A crank in a robot's calf moves the foot through a rod with a ball joint at each end.

- Distance from ball to ball: 220 mm, to be set exactly at assembly and then locked.
- Both ends are bought rod ends with a female M6 thread, 12 mm deep, available right-hand or left-hand. Each measures 30 mm from ball to mouth.
- Jam nuts are 3.2 mm high.
- Force along the rod: 1,190 N in mid range and up to 2,600 N at the ends of travel, pushing and pulling.
- The rod runs close in front of the shin, its upper half under a cover and its lower half in the open, so it should be slim.
- Sweat, dust and indoor air reach it.
- 8,000 a year.

Pushing decides the diameter. Over 220 mm, a 6 mm steel rod buckles at about 2,660 N, which leaves nothing over the 2,600 N load. At 7 mm it is 4,900 N, less a little for thinner ends, so the middle is 7 mm and only the ends are turned down for M6. In tension the threads see 2,600 / 20.1 = 129 MPa, which is easy for 42CrMo4 in a single pull. But the force reverses, and an M6 thread rolled before heat treatment stands only about ±60 MPa for millions of strokes; mid range alone gives 1,190 / 20.1 = 59 MPa. So the threads must be rolled after the steel is quenched and tempered, which raises that to about ±100 MPa. The full 2,600 N at the ends of travel is still above it, and may come some 100,000 times, not millions.

One end has a right-hand thread and the other a left-hand one, so turning the rod sets the length with both joints in place. Each thread is 18 mm long: 9 mm sit in the rod end, the nut takes 3.2, and the rest is for adjustment. That makes the rod 178 mm long.

Two flats, 6 mm across and 18 mm long, are milled below the upper thread for a spanner. Blackening alone would let it rust where sweat reaches it, so the rod must be zinc-plated instead, 5 µm thick, which the M6 threads still have room for.

CAD program (CadQuery, mm):

```python
"""Long tie rod."""

import cadquery as cq

SHIN = 300
ANKLE_DROP = 18
ANKLE_DRIVES, ANKLE_FACES = (-84, -143), (24, 21)  # height and output face of the calf's two crank drives; this rod hangs on the upper one, which comes first
CRANK = 21
CRANK_BALL = 16.5
CRANK_LEVEL = -6  # the ankle's pitch at which the cranks lie level
ROD_END = (6, 6.75, 18, 12.7, 30, 10)  # PHS 6: bore, eye's width, eye, ball, length, shank
ROD_D, ROD_RUN_OUT = 7, 2  # between the threaded ends, and from each thread to its shoulder
ROD_THREAD, ROD_ENGAGED, ROD_FLATS = 18, 9, (6, 18)  # a right-hand and a left-hand end; across the spanner flats, and their length
FOOT_LEVER = (23, 15, 12)  # the rods' lower balls, from the roll axis


def rod_centres(k):
    """From ball to ball."""
    pitch = cq.Location((0, 0, 0), (0, 1, 0), CRANK_LEVEL)
    lever = pitch * cq.Location((FOOT_LEVER[0], FOOT_LEVER[1], FOOT_LEVER[2] - ANKLE_DROP))
    crank = cq.Vector(ANKLE_FACES[k] + CRANK_BALL, CRANK, ANKLE_DRIVES[k] + SHIN)
    return round((crank - cq.Vector(*lever.toTuple()[0])).Length)


def make_tie_rod(k):
    d, neck = ROD_END[0], ROD_THREAD + ROD_RUN_OUT
    low, high = -ROD_ENGAGED, rod_centres(k) - 2 * ROD_END[4] + ROD_ENGAGED
    tie = (
        cq.Workplane("XZ")
        .polyline([
            (0, low),
            (d / 2, low),
            (d / 2, low + neck),
            (ROD_D / 2, low + neck + 1),
            (ROD_D / 2, high - neck - 1),
            (d / 2, high - neck),
            (d / 2, high),
            (0, high),
        ])
        .close()
        .revolve(360, (0, 0), (0, 1))
        .faces("<Z or >Z")
        .edges()
        .chamfer(0.6)
    )

    # The flats by which it is turned to length, under the upper thread.
    flats, length = ROD_FLATS
    middle = high - ROD_THREAD - length
    cuts = (
        cq.Workplane("XY", origin=(0, 0, middle))
        .pushPoints([(way * (flats + ROD_D) / 2, 0) for way in (1, -1)])
        .box(ROD_D, 12, length)
    )
    return tie.cut(cuts)


result = make_tie_rod(0)
```
